A greeting robot's chest shells need a support on its mast, level with the lower ribs. Heights are from the floor; x is sideways and y backwards from the robot's axis.

The mast is two upright 25 mm square steel tubes at x ±81.5, y 0. The robot's cables run up between them, within x ±56 and y ±42.

In front, a block on the shell offers a flat face at y −86 with two M4 threads at x ±16, height 1,065. Behind, two M4 screws enter the back shell's skin at x ±55, y 90, height 1,065. There the skin faces 17° outward and 11° downward, and its wall is 3 mm thick.

Any one fixing may see the full 90 N of a visitor's push. We build 200 a year.

One level plate with bent tabs reaches all the fixings, so I cut and bend it from 2 mm S235 and weld it to both tubes. Separate brackets would each need setting in the jig.

The plate's top is 15 mm above the screws. The front tab is 52 mm wide and hangs square to meet the block. The rear tabs are 22 mm wide and bend 101°, so that they lie parallel to the leaning skin. Each takes a clinched M4 standoff that bears on the wall from inside, and the screw then can't pull the shell out of shape.

A 90 N push on one rear tab acts about 14 mm below the plate: 90 × 14 / 14.7 = 86 MPa, which is fine.

The tubes pass through 25.4 mm square holes. Between them a 124 × 90 mm opening with 14 mm corners lets the cables through.

CAD program (build123d, mm):

```python
"""Rib plate. z = 0 is its underside, 1,078 mm above the floor; x and y run from the robot's axis."""

import math
from build123d import *

LEFT, RIGHT = SIDES = (1, -1)  # its left side is +x
WALL = 3
BODY_ROWS = [
    (495, 163, 88, 88, 2.8, 48, 0, 0),
    (522, 166, 91, 91, 2.8, 48, 0, 0),  # knees
    (560, 176, 102, 102, 2.8, 48, 35, 0),
    (612, 182, 111, 111, 2.75, 46, 70, 0),
    (658, 173, 112, 113, 2.7, 42, 88, 0),
    (680, 162, 110, 112, 2.65, 36, 93, 0),
    (689, 157, 108, 111, 2.6, 30, 94, 0),  # the hips' raised edge
    (694, 161, 112, 115, 2.6, 14, 93, 0),
    (701, 165, 115, 118, 2.6, 3, 91, 0),
    (718, 164, 117, 121, 2.6, 0, 84, 0),
    (765, 158, 120, 124, 2.55, 0, 62, 0),
    (845, 137, 118, 118, 2.5, 0, 28, 0),
    (915, 110, 104, 98, 2.5, 0, 2, 0),
    (965, 106, 100, 92, 2.5, 0, 0, -3),  # waist
    (1015, 109, 101, 94, 2.5, 0, 0, -8),
    (1034, 111, 102, 95, 2.5, 0, 0, -11),
    (1041, 112, 103, 96, 2.5, 0, 0, -11),  # the belt's ledge
    (1046, 110, 100, 93, 2.5, 0, 0, -11),
    (1053, 113, 101, 94, 2.5, 0, 0, -10),
    (1070, 119, 104, 97, 2.45, 0, 0, -5),
    (1098, 132, 109, 103, 2.4, 0, 0, 0),
    (1128, 153, 114, 110, 2.3, 0, 0, 0),
    (1155, 184, 118, 116, 2.1, 0, 0, 0),
    (1190, 206, 120, 119, 2.1, 0, 0, 0),  # chest; what lies beyond the shoulder seams is cut away
    (1225, 209, 119, 119, 2.1, 0, 0, 9),
    (1252, 196, 111, 111, 2.1, 0, 0, 30),
    (1272, 158, 100, 100, 2.1, 0, 0, 24),
    (1286, 115, 93, 93, 2.05, 0, 0, 13),
    (1298, 93, 90, 90, 2, 0, 0, 4),
    (1310, 89, 89, 89, 2, 0, 0, 0),  # neck
    (1330, 88, 88, 88, 2, 0, 0, 0)]
ARM_ROWS = [
    (140, 1134, 140, 1298, 0, 83),
    (164, 1137, 166, 1295, 0, 77),
    (173, 1134, 200, 1283, 0, 68),
    (178, 1128, 231, 1259, 0, 61),
    (179, 1120, 250, 1220, 0, 54),
    (179, 1110, 240, 1165, 0, 45),
    (178, 1088, 234, 1104, 0, 37),
    (179, 1035, 233, 1035, 5, 32),
    (180, 985, 232, 985, 8, 30),
    (180, 968, 231, 968, 8, 29),
    (180, 961, 231, 961, 8, 29),  # elbow
    (178, 956, 235, 956, 7, 33),
    (174, 944, 240, 944, 5, 38),
    (168, 914, 254, 914, -1, 46),
    (168, 868, 266, 868, -12, 50),
    (181, 815, 270, 815, -28, 46),
    (203, 766, 263, 766, -45, 32),
    (217, 741, 248, 741, -54, 18),
    (224, 732, 240, 732, -57, 9),
    (230, 731, 234, 731, -57, 2)]
CLEFT_WIDTH, CLEFT_ROUND = 36, 14
DRAFT = 0.02  # the halves lean in from their seam


def blended(rows, s):
    """The sizes at s (0 to the last row's number), on a cubic curve that rounds off the rows' corners and ends on the first and last."""
    rows = [[2 * a - b for a, b in zip(*rows[:2])], *rows, [2 * a - b for a, b in zip(rows[-1], rows[-2])]]
    k = min(max(int(s), 0), len(rows) - 4)
    t = s - k
    weights = ((1 - t) ** 3, 3 * t**3 - 6 * t**2 + 4, -3 * t**3 + 3 * t**2 + 3 * t + 1, t**3)
    return [sum(w * v for w, v in zip(weights, column)) / 6 for column in zip(*rows[k:k + 4])]


def outline(row, angle):
    """A point of a row's section; the angle (radians) runs from +x toward +y."""
    c, s = math.cos(angle), math.sin(angle)
    if len(row) == len(ARM_ROWS[0]):
        x0, z0, x1, z1, y, half = row
        return Vector(x0 + (x1 - x0) * (1 + c) / 2, y + half * s, z0 + (z1 - z0) * (1 + c) / 2)
    z, half, front, back, n, cleft, vee, bow = row
    full = (abs(c) ** n + abs(s) ** n) ** (-1 / n)
    across = full * c
    slope = (math.hypot(across, 0.1) - 0.1) / 0.76  # the V is round at its point and level over the outer sixth
    depth = (back if s > 0 else front) - cleft * math.exp((CLEFT_ROUND - math.hypot(half * across, CLEFT_ROUND)) / CLEFT_WIDTH)
    return Vector((half - DRAFT * depth * full * abs(s)) * across, depth * full * s, z + vee * slope / (1 + slope**12) ** (1 / 12) + bow * abs(across) ** 2.5)


def skin(rows, s, angle, depth=0):
    """The point so deep under the skin, and the skin's outward normal there."""
    row, step = blended(rows, s), 0.001
    along = outline(blended(rows, s + step), angle) - outline(blended(rows, s - step), angle)
    normal = (outline(row, angle + step) - outline(row, angle - step)).cross(along).normalized() * (-1 if rows is ARM_ROWS else 1)
    return outline(row, angle) - normal * depth, normal


def skin_at(rows, z, degrees, depth=0):
    """The plane that touches the skin at a height and a bearing, with its z pointing outward and its x level."""
    low, high, angle = 0, len(rows) - 1, math.radians(degrees)
    for _ in range(24):
        s = (low + high) / 2
        low, high = (s, high) if (outline(blended(rows, s), angle).Z < z) == (rows is not ARM_ROWS) else (low, s)
    point, normal = skin(rows, s, angle, depth)
    return Plane(point, Vector(0, 0, 1).cross(normal), normal)


HIP_SCREW_Z = 800
RIB_SCREW_Z = 1065
BACK_BEARINGS = (63, 117)
HIP_SEATS, RIB_SEATS = ([skin_at(BODY_ROWS, z, bearing) for bearing in BACK_BEARINGS] for z in (HIP_SCREW_Z, RIB_SCREW_Z))
SHEET = 2
CLEAR = {3: 3.4, 4: 4.5, 5: 5.5, 6: 6.6, 8: 9}  # ISO 273, medium


def grid(dx, dy, x=0, y=0):
    return [(x + a * dx / 2, y + b * dy / 2) for a in SIDES for b in SIDES]


def pair(x, y=0):
    return [(side * x, y) for side in SIDES]


TUBE = 25
TUBE_R = 3
STANDOFF_L = 8
SEAT_GAP = 0.1  # a standoff's rim meets the hollow wall before its middle does
TUBE_X = 81.5
TAB_W, TAB_DROP = 22, 15  # a tab's screw lies so far under its plate's top
BLOCK_W = 52
BLOCK_HOLES = pair(16)
HIP_FACE, CHEST_FACE = (Plane((0, y, z), (1, 0, 0), (0, -1, 0)) for y, z in ((-102, HIP_SCREW_Z), (-86, RIB_SCREW_Z)))


def pierce(points, d):
    """Round holes in the sketch at hand."""
    with Locations(*points):
        Circle(d / 2, mode=Mode.SUBTRACT)


def tube_ways(points):
    """Square holes for a tube in the sketch at hand."""
    with Locations(*points):
        RectangleRounded(TUBE + 0.4, TUBE + 0.4, TUBE_R - 1, mode=Mode.SUBTRACT)


def fold(edge, width, t, degrees):
    """Adds a bend, with the thickness as its inside radius, to the piece at hand; gives the plane of the leg beyond it."""
    axis = Axis(edge.from_local_coords((0, 0, 2 * t if degrees > 0 else -t)), edge.x_dir * math.copysign(1, degrees))
    end = Wire.make_polygon([edge.from_local_coords((x * width / 2, 0, z)) for x, z in ((-1, 0), (1, 0), (1, t), (-1, t))])
    revolve(Face(end), axis, abs(degrees))
    return Plane(edge.location * Pos(0, 0, 2 * t if degrees > 0 else -t) * Rot(degrees, 0, 0) * Pos(0, 0, -2 * t if degrees > 0 else t))


def flange(edge, width, t, degrees, length, holes=(), corner=0, cut=pierce):
    """Adds a bend and a plain leg with holes or slots (x, y, d); gives the edge at the leg's end."""
    leg = fold(edge, width, t, degrees)
    with BuildSketch() as flat:
        Rectangle(width, length, align=(Align.CENTER, Align.MIN))
        if corner:
            fillet(flat.vertices().group_by(Axis.Y)[-1], corner)
        for x, y, d in holes:
            cut([(x, y)], d)
    extrude(leg * flat.sketch, t, leg.z_dir)
    return Plane(leg.location * Pos(0, length, 0))


def tab_to(face, top, t):
    """For a tab that hangs from a level plate and lies on a face: the plate's edge, the bend's angle, and the way from the bend to the face's origin."""
    behind = face.offset(-2 * t).origin
    reach = (top - 2 * t - behind.Z) / face.y_dir.Z
    root = behind + face.y_dir * reach
    return Plane((root.X, root.Y, 0), -face.x_dir, (0, 0, 1)), -face.z_dir.get_angle(Vector(0, 0, 1)), reach


def tab_face(seat, t=SHEET):
    """The outer face of a tab whose standoff bears on the wall behind a screw's seat."""
    return seat.offset(-WALL - SEAT_GAP - STANDOFF_L + t)


STANDOFF_HOLE = {3: 4.2, 4: 7.1}
z = RIB_SCREW_Z
seats = RIB_SEATS
corners = grid(206, 40) + [(0, 66)]
opening = (124, 90)
block_face = CHEST_FACE

tabs = [(*tab_to(tab_face(seat), z + TAB_DROP, SHEET), TAB_W, [(0, STANDOFF_HOLE[4])]) for seat in seats]
if block_face:
    tabs.append((*tab_to(block_face, z + TAB_DROP, SHEET), BLOCK_W, [(x, CLEAR[4]) for x, _ in BLOCK_HOLES]))
runs = [[tuple(edge.from_local_coords((x * width / 2, y, 0)))[:2] for x, y in ((1, -6), (1, 0), (-1, 0), (-1, -6))] for edge, _, _, width, _ in tabs]
runs = sorted(runs + [[corner] for corner in corners], key=lambda run: math.atan2(run[0][1], run[0][0]))
with BuildPart() as plate:
    with BuildSketch():
        Polygon(*(point for run in runs for point in run), align=None)
        RectangleRounded(*opening, 14, mode=Mode.SUBTRACT)
        tube_ways(pair(TUBE_X))
    extrude(amount=SHEET)
    for edge, degrees, reach, width, holes in tabs:
        flange(edge, width, SHEET, degrees, reach + 10, [(x, reach, d) for x, d in holes], 4)

result = plate.part
```
